Distances are in mm behind the motor's flange face. The shaft carries a servo motor's rotor and drives the machine through a 14 k6 end, 30 long in front of the face, with a 5 × 5 × 20 key and an M5 end thread. It takes the lip of a 17 × 28 × 7 shaft seal, which sits at 1.5 to 8.5, at up to 4000 rpm; a 17 mm bearing at 10 to 22; rotor cores and rings of 22 mm bore, shrunk on hot, from 28 to 111; a brake hub of 16 mm bore, its front at 125.4, with a 5 × 5 × 16 key; a 15 mm bearing at 156 to 167; an M15 × 1 lock nut behind that; and an encoder on a 10 mm, 1:10 taper from 173 to 183, drawn on by an M4 screw. The end bears 400 N across at mid-length, 150 N along and 8 Nm. 6,000 a year.

Every seat must run true to the others, so I turn the shaft from one C45 bar and grind the seats between centres. The two end threads have countersinks that serve as those centres.

One collar, 23.5 mm across from 22 to 28 mm, stops the front bearing on one side and the rotor on the other. Apart from a thread relief, the diameters behind it only step down: 22.025, 21.5, 15.96 and 15.01 mm. Cores, hub and bearing can all be slid on from the rear, and the hot cores meet nothing tight before their seat. The step at 125.4 mm locates the brake hub.

A relief 13.4 mm across lets the thread run out under the bearing, so the nut clamps fully.

The output keyway's inner end is the worst place. As an 11 mm round it sees 400 N × 9 mm, or 28 MPa in bending, and 31 MPa in shear from 8 Nm. C45 needs no heat treatment for that.

The seal's lip does need it. At 4000 rpm it rubs at 3.6 m/s and wants a track of at least 45 HRC; untreated C45, at about 200 HB, is far softer, so the lip would wear a groove and leak. I therefore have the turned shaft induction-hardened to 50 to 55 HRC from 2 to 8 mm, and plunge-ground there afterwards, so that no spiral marks pump past the lip.

The part in CadQuery (millimetres):

```python
"""Shaft."""

from math import radians, tan
import cadquery as cq

LEAD = 0.5  # lead-in chamfers
SLIP = 0.04
BEARING_PRESS = 0.01
PITCH = {2.5: 0.45, 3: 0.5, 4: 0.7, 5: 0.8}
RUN_OUT = 2.5  # pitches of core hole under a blind thread
FLANGE_T = 9
BODY_L = 141
REAR_Z = FLANGE_T + BODY_L
FRONT_BEARING = (17, 40, 12)
REAR_BEARING = (15, 35, 11)
FRONT_BEARING_Z, REAR_BEARING_Z = 10, 156
COLLAR_Z, CAP_Z = FRONT_BEARING_Z + FRONT_BEARING[2], REAR_BEARING_Z + REAR_BEARING[2]
NUT_L = 5
NUT_THREAD = 15
STACK_Z = 32
CORE_BORE = 22
CORE_SHRINK = 0.025
CORE_L = 25
MAGNET_ROWS = 3
ROTOR_L = MAGNET_ROWS * CORE_L
BALANCE_T = 4
END_D, END_L, END_THREAD, END_SINK_D = 14, 30, 12.5, 8
END_FIT = 0.006
END_KEY = (5, 20, 3, -16)
HUB_KEY = (5, 16, 3, 140)
COLLAR_D, WAIST_D, HUB_BORE = 23.5, 21.5, 16
RELIEF_D, RELIEF_W, RELIEF_Z, TAIL_Z = 13.4, 2, CAP_Z - 1.5, CAP_Z + NUT_L + 0.5  # the nut's thread runs from its relief to the tail
TAPER_D, TAPER_L, TAPER_Z, TAPER_THREAD, TAPER_SINK_D = 10, 10, TAIL_Z + 0.5, 9, 5.5  # 1:10, for the encoder
TAPER_TIP_D, SHAFT_END_Z = TAPER_D - TAPER_L / 10, TAPER_Z + TAPER_L
HUB_FLANGE_T = 2
LEAF_T = 0.76
ARMATURE_T = 4.5
BRAKE_GAP = 0.2
OUTER_POLE_L = 14
BRAKE_FLANGE_T = 5
BRAKE_SEAT = 4
SPACER_T = 2.1
INNER_POLE_L = OUTER_POLE_L + SPACER_T
BRAKE_L = INNER_POLE_L + BRAKE_FLANGE_T
POLE_Z = REAR_Z + BRAKE_SEAT - BRAKE_L
ARMATURE_Z = POLE_Z - BRAKE_GAP - ARMATURE_T
HUB_Z = ARMATURE_Z - LEAF_T - HUB_FLANGE_T


def core_depth(d, thread, run_out=RUN_OUT):
    return thread + run_out * PITCH[d]


def tapped(body, face, d, thread, sink_d):
    """A blind tapped hole with a 60 degree centre, in the middle of an end face."""
    body = body.faces(face).workplane().cskHole(d, sink_d, 60, depth=thread)
    return body.faces(face).workplane().hole(d - PITCH[d], core_depth(d, thread))


def shaft_profile():
    """From the output end: the seats in front of the collar, those behind it, the nut's thread and the encoder's taper."""
    end, front, rear = (END_D + END_FIT) / 2, (FRONT_BEARING[0] + BEARING_PRESS) / 2, (REAR_BEARING[0] + BEARING_PRESS) / 2
    collar, core, waist, hub, nut = COLLAR_D / 2, (CORE_BORE + CORE_SHRINK) / 2, WAIST_D / 2, (HUB_BORE - SLIP) / 2, NUT_THREAD / 2
    stop, core_end = STACK_Z - BALANCE_T, STACK_Z + ROTOR_L + BALANCE_T
    # The seal's track, on the front seat from z = 2 to 8, is induction-hardened to 50 to 55 HRC, then plunge-ground
    return ([(end - LEAD, -END_L), (end, LEAD - END_L), (end, 0), (front - LEAD, 0), (front, 1.2), (front, COLLAR_Z), (collar, COLLAR_Z)]
            + [(collar, stop), (core, stop), (core, core_end), (waist, core_end + 1), (waist, HUB_Z), (hub, HUB_Z),
               (hub, REAR_BEARING_Z - 2), (rear, REAR_BEARING_Z - 1), (rear, RELIEF_Z + RELIEF_W / 2)]
            + [(nut, RELIEF_Z + RELIEF_W), (nut, TAIL_Z - 0.7), (nut - 0.7, TAIL_Z)]
            + [(TAPER_D / 2, TAIL_Z), (TAPER_D / 2, TAPER_Z), (TAPER_TIP_D / 2, SHAFT_END_Z)])


KEYWAYS = [(END_D, END_KEY), (HUB_BORE, HUB_KEY)]

shaft = (
    cq.Workplane("XZ")
    .polyline([(0, -END_L), *shaft_profile(), (0, SHAFT_END_Z)])
    .close()
    .revolve(360, (0, 0), (0, 1))
)

relief = (
    cq.Workplane("XY", origin=(0, 0, RELIEF_Z))
    .circle(HUB_BORE / 2)
    .circle(RELIEF_D / 2)
    .extrude(RELIEF_W)
)
shaft = shaft.cut(relief)

for d, (width, length, depth, z) in KEYWAYS:
    floor = cq.Plane(origin=(d / 2 - depth, 0, z), xDir=(0, 0, 1), normal=(1, 0, 0))
    shaft = shaft.cut(cq.Workplane(floor).slot2D(length, width).extrude(width))

shaft = tapped(shaft, "<Z", 5, END_THREAD, END_SINK_D)
shaft = tapped(shaft, ">Z", 4, TAPER_THREAD, TAPER_SINK_D)

result = shaft
```
